This housing carries a robot's arm on the deck and holds the drive that slews it. Origin: slewing axis, in the worm's plane; x runs aft, z up. Two bearings, 65 mm outside, stack from z 17 to 31, under a cap with a 69 mm spigot, a 65 x 1.5 mm O-ring below that, and four M3 screws at 37.5 mm radius, 60 degrees either side of the x axis, fore and aft. The arm's foot sweeps above z 38.5. A 50 mm wheel meshes with a worm along x at y -31.5, in 22 mm bearings with outer faces at x ±25, behind an M24 x 1 plug. Its motor, 26 x 72 mm, starts at x 43. The motor's mount has M3 screws at x 39, y -13.5 and -6.5, and an encoder reader has two at x 41.5, y 3.8 and x 40.3, y 10.7, all driven up into a shelf at z 3. A 56 x 44 mm board needs room, and M2.5 threads at x 66, y 22 and x 110, y 6. A 1.5 mm sheet cover shuts the bottom at z -23, with M3 screws at x -23, y 22, at x 25, y -15 and at x 125, y ±42.5. The deck's pad lies at z 13, with M5 threads at x -35, 45 and 125, y ±54.5, round an opening from x -36.5 to 130.5, y ±48, edged by a 3 mm wide foam gasket. Loads: 42 Nm tilting, 21 Nm slewing. Rain and mud. Build 150 yearly.

Gears and motor hang through the deck's opening, so only a low hump stands outside, its top at z 33. The housing is open at the bottom, inside the dry hull, and nothing above the deck needs a service cover.

At 150 a year I mill it from a 6061 block instead of paying for a casting tool, as the bearing seats need machining anyway. The bearings drop in from above onto a ledge at z 17. The worm's bore enters from the front and steps down from 24 to 22 mm, so both seats are cut in line. The 2 mm step behind the rear seat takes 21 / 0.0225 = 930 N of thrust one way, and the plug's thread takes it the other way.

A 4 mm flange spreads the tilting load over the six deck screws. Walls are 2.5 mm, but 1.9 mm where the hump's top edge is rounded beside the bay. The bay for motor and board is 53.5 mm deep, so its tight corners have 5.3 mm radius, which a 10 mm cutter can reach. Posts under the roof hold the board.

The model, in build123d:

```python
"""Turret housing."""

import math
from build123d import *

PITCH = {2: 0.4, 2.5: 0.45, 3: 0.5, 4: 0.7, 5: 0.8, 6: 1}
CLEAR = {2: 2.4, 2.5: 2.9, 3: 3.4, 4: 4.5, 5: 5.5}
LEAD_IN = 0.4
N7 = 0.02


def polar(radius, degrees):
    return radius * math.cos(math.radians(degrees)), radius * math.sin(math.radians(degrees))


WALL = 2.5
COAMING = 4  # it lifts the turret's seal above the worm's bore
DECK_Z = 134
JOINT_HOLES = [(-22, -8), (22, 8)]
MODULE = 1.5
WORM_D = 18
SMALL_WHEEL = 30
SHELF = 3
CASE_FLOOR = 17
POCKET_R, DEEP_POCKET_R, EDGE_R = 4.5, 5.3, 4
WORM_SEAT, PLUG_FACE, MOTOR_FACE, MOUNT_T = 25, -31, 43, 8
WORM_BORE = [(18, WORM_SEAT + 4), (22 - N7, WORM_SEAT), (23, 1.2 - WORM_SEAT), (24, -WORM_SEAT - 0.5), (25, PLUG_FACE)]
READER_ANGLE, READER_SCREWS = 10, [(41.5, -3.5), (41.5, 3.5)]
SMALL_MOTOR = (26, 72, 20, 3)
MOUNT_EARS = (5, 12)  # screws beyond the motor's side
TURRET_Z = 125
TURRET_R, TURRET_TAIL, TURRET_TOP, TURRET_RIM = 47.5, 130, 33, -23
TURRET_FLANGE, TURRET_FOOT = (-45, 146, 61), (DECK_Z + COAMING - TURRET_Z, 17)
TURRET_FLOOR, TURRET_BEARINGS = 14.5, (17, 31)
TURRET_BOLTS = [(x, y) for x in (-35, 45, 125) for y in (-54.5, 54.5)]
TURRET_CAP_SCREWS = [polar(37.5, a) for a in (60, 120, 240, 300)]
TURRET_COVER_SCREWS = [(-23, 22), (25, -15), (125, -42.5), (125, 42.5)]
TURRET_BOARD_AT = (88, 14, 23)
CAP_PILOT = 69
CAP_PILOT_Z = TURRET_BEARINGS[1] - 1.2


def corners(points, closed=True):
    """The lines (a, b) and arcs (a, middle, b, radius) of an outline; a third number rounds a corner, a negative one chamfers it."""
    nodes = []
    for k, (x, y, *edge) in enumerate(points):
        p = Vector(x, y)
        if not edge or not edge[0]:
            nodes.append((p, None, p, 0))
            continue
        a, b = [(Vector(*points[i % len(points)][:2]) - p).normalized() for i in (k - 1, k + 1)]
        r, half = edge[0], math.acos(a.dot(b)) / 2
        back = r / math.tan(half) if r > 0 else -r
        nodes.append((p + a * back, p + (a + b).normalized() * (r / math.sin(half) - r) if r > 0 else None, p + b * back, r))
    path = []
    for k, (start, middle, end, r) in enumerate(nodes):
        if r:
            path.append((start, middle, end, r) if r > 0 else (start, end))
        onward = nodes[(k + 1) % len(nodes)][0]
        if (closed or k < len(nodes) - 1) and (onward - end).length > 1e-6:
            path.append((end, onward))
    return path


def outline(points):
    if sum(a[0] * b[1] - a[1] * b[0] for a, b in zip(points, [*points[1:], points[0]])) < 0:
        points = points[::-1]
    with BuildSketch() as sketch:
        with BuildLine():
            for edge in corners(points):
                Line(*edge) if len(edge) == 2 else ThreePointArc(*edge[:3])
        make_face()
    return sketch.sketch


def rect(x0, x1, y0, y1, r=0):
    return outline([(x0, y0, r), (x1, y0, r), (x1, y1, r), (x0, y1, r)])


def disc(diameter, points=((0, 0),), bore=0):
    with BuildSketch() as sketch:
        with Locations(*points):
            Circle(diameter / 2)
            if bore:
                Circle(bore / 2, mode=Mode.SUBTRACT)
    return sketch.sketch


def pad(sketch, z0, z1, plane=Plane.XY, mode=Mode.ADD):
    extrude(plane.offset(z0) * sketch, amount=z1 - z0, dir=plane.z_dir, mode=mode)


def pocket(sketch, z0, z1, plane=Plane.XY):
    pad(sketch, z0, z1, plane, Mode.SUBTRACT)


def half_section(outer, bore=()):
    """A turned piece's half section as an outline in (radius, z)."""
    out, inner = [[(d / 2, z, -sum(edge)) for d, z, *edge in side] for side in (outer, bore)]
    low, high = out[0][1], out[-1][1]
    if not inner:
        return [(0, low), *out, (0, high)]
    return [*out, *([(0, high), (0, inner[-1][1])] if inner[-1][1] < high else []), *inner[::-1]]


def turned(outer, bore=(), plane=Plane.XY, mode=Mode.ADD):
    revolve(plane * (Plane.XZ * outline(half_section(outer, bore))), Axis(plane.origin, plane.z_dir), mode=mode)


def face(origin, normal, x=(1, 0, 0)):
    return Plane(origin, x, normal)


def spots(plane, points, z=0, way=1):
    """A plane at each point, z above the given plane; way -1 turns them over."""
    return [Plane(plane.from_local_coords((x, y, z)), plane.x_dir, plane.z_dir * way) for x, y in points]


def tapped(mouths, size, depth, blind=True):
    """Threads at their major diameter; the tap drill of a blind one runs three pitches on."""
    with Locations(*mouths):
        Cylinder(size / 2, depth, align=(Align.CENTER, Align.CENTER, Align.MAX), mode=Mode.SUBTRACT)
        if blind:
            Cylinder((size - PITCH[size]) / 2, depth + 3 * PITCH[size], align=(Align.CENTER, Align.CENTER, Align.MAX), mode=Mode.SUBTRACT)


def seat(mouth, diameter, depth):
    """A bore with a lead-in."""
    turned([(diameter, -depth), (diameter, -LEAD_IN), (diameter + 2 * LEAD_IN, 0)], plane=mouth, mode=Mode.SUBTRACT)


def turret_flange():
    return rect(*TURRET_FLANGE[:2], -TURRET_FLANGE[2], TURRET_FLANGE[2], 8)


def centres(teeth):
    return (MODULE * teeth + WORM_D) / 2


def mount_screws(teeth, motor):
    return [(MOTOR_FACE - MOUNT_T / 2, motor[0] / 2 + ear - centres(teeth)) for ear in MOUNT_EARS]


def worm_frame(joint, teeth):
    """z along the worm toward its motor, x toward the wheel."""
    return face(joint.from_local_coords((0, -centres(teeth), 0)), joint.x_dir, joint.y_dir)


def turn(plane, degrees):
    return Plane(plane.location * Location((0, 0, 0), (0, 0, degrees)))


def gear_rooms(teeth, motor):
    """The deep pockets of a gearcase (wheel, worm, encoder head, motor), and the shallow one that ends at the shelf between them."""
    y, half = -centres(teeth), motor[0] / 2 + 0.5
    deep = (disc(wheel_rim(teeth) + 1) + rect(-17, 17, y - 11.8, 0, POCKET_R) + rect(0, 36.5, -5, 17, POCKET_R)
            + rect(WORM_SEAT + 2, MOTOR_FACE + motor[1] + 5, y - half, y + half, POCKET_R))
    return deep, rect(30, 54, y, 6, POCKET_R) + rect(15, 47, -5, 17, POCKET_R)


def gearcase(joint, teeth, motor, rim, floor=CASE_FLOOR):
    """Pockets, worm bore, and tapped holes for the motor's mount and the encoder reader."""
    deep, shallow = gear_rooms(teeth, motor)
    worm = worm_frame(joint, teeth)
    pocket(deep, rim, floor, joint)
    pocket(shallow, rim, SHELF, joint)
    for diameter, end in WORM_BORE:
        pocket(disc(diameter), -48, end, worm)
    tapped(spots(joint, mount_screws(teeth, motor), SHELF, -1), 3, 6)
    tapped(spots(turn(joint, READER_ANGLE), READER_SCREWS, SHELF, -1), 3, 6)


def board_posts(board, height):
    pad(disc(5.5, JOINT_HOLES), -height, 0, board)
    tapped(spots(board, JOINT_HOLES), 2.5, 5.5)


def wheel_rim(teeth):
    return MODULE * (teeth + 2) + 2


TURRET_BOARD = face(TURRET_BOARD_AT, (0, 0, -1))


def turret_underside():
    r = TURRET_R
    return outline([(PLUG_FACE, -r, 3), (TURRET_TAIL, -r, 3), (TURRET_TAIL, r, 3), (42, r, 6), (30, 29, 6), (PLUG_FACE, 29, 12)])


def turret_hump():
    r = TURRET_R
    return outline([(-r, -r, r), (TURRET_TAIL, -r, 10), (TURRET_TAIL, r, 10), (-r, r, r)])


inner, end, r = TURRET_R - WALL, TURRET_TAIL - WALL, DEEP_POCKET_R
bay = outline([(27.5, -inner, r), (end, -inner, 15), (end, inner, 15), (43.5, inner, 6), (31.5, 26.5, r), (36, 17, r), (46, 17, 2), (46, -18, 2),
               (35, -18, r), (27.5, -29, r)])
with BuildPart() as housing:
    pad(turret_hump(), TURRET_FOOT[1], TURRET_TOP)
    fillet(housing.edges().group_by(Axis.Z)[-1], EDGE_R)
    pad(turret_flange(), *TURRET_FOOT)
    pad(turret_underside(), TURRET_RIM, TURRET_FOOT[0])
    gearcase(Plane.XY, SMALL_WHEEL, SMALL_MOTOR, TURRET_RIM, TURRET_FLOOR)
    pocket(bay, TURRET_RIM, TURRET_TOP - WALL)
    pocket(rect(0, 50, 0, 29 - WALL, r), TURRET_RIM, SHELF)
    board_posts(TURRET_BOARD, TURRET_TOP - WALL - TURRET_BOARD_AT[2])
    seat(Plane.XY.offset(TURRET_TOP), CAP_PILOT, TURRET_TOP - CAP_PILOT_Z)
    seat(Plane.XY.offset(CAP_PILOT_Z), 65, CAP_PILOT_Z - TURRET_BEARINGS[0])  # two 50 x 65 x 7 bearings
    pocket(disc(58), TURRET_FLOOR, TURRET_BEARINGS[0])
    tapped(spots(Plane.XY, TURRET_CAP_SCREWS, TURRET_TOP), 3, 6.5)
    tapped(spots(Plane.XY, TURRET_COVER_SCREWS, TURRET_RIM, -1), 3, 6)
    pocket(disc(CLEAR[5], TURRET_BOLTS), *TURRET_FOOT)

result = housing.part
```
